Paper dust must be wiped off a hardened 6 mm shaft, and a film of oil left on it, by a pad that travels with the carriage at up to 900 mm/s. The pad lies square to the shaft in a holder 6.6 mm high and 3 mm deep; counted from the shaft's axis, the carriage's side wall backs it at 20.5 mm, and the rail that grips the shaft from the other side begins 0.8 mm out. It is a wear part that fitters swap by hand, and production takes 4,000 a year.

Felt holds oil, gives way to the shaft and catches dust, and a flat pad of it comes off a steel-rule die in one stroke. The 3 mm sheet thickness and 6.6 mm height simply fill the holder.

What keeps the pad on the shaft is its length. It is 20.5 mm long when free, and is squeezed 1 mm by the shaft and 1 mm by the side wall, so it goes on pressing as it wears, without a spring.

The nose has a hollow of 3 mm radius to match the shaft. Its tips reach 1 mm past the shaft's nearest point, so the felt wipes an arc and not just a line. Fitted, the tips end 2 mm from the shaft's axis and stay 1.2 mm clear of the rail.

The part in build123d (millimetres):

```python
"""Wiper. At its free length. Origin: on the guide shaft's axis; +x toward the skirt."""

from build123d import *

GUIDE_D = 6
GUIDE_Y = 18
CARRIAGE_W = 80
SKIRT_T = 1.5
FELT_T, FELT_H, FELT_WRAP, FELT_SQUEEZE = 3, 6.6, 1, 1  # squeezed so far by the shaft and as far by the skirt

nose, back = GUIDE_D / 2 - FELT_WRAP - FELT_SQUEEZE, CARRIAGE_W / 2 - SKIRT_T - GUIDE_Y + FELT_SQUEEZE
with BuildPart() as wiper:
    with BuildSketch():
        with Locations(((nose + back) / 2, 0)):
            Rectangle(back - nose, FELT_H)
        with Locations((-FELT_SQUEEZE, 0)):
            Circle(GUIDE_D / 2, mode=Mode.SUBTRACT)
    extrude(amount=FELT_T / 2, both=True)

result = wiper.part
```
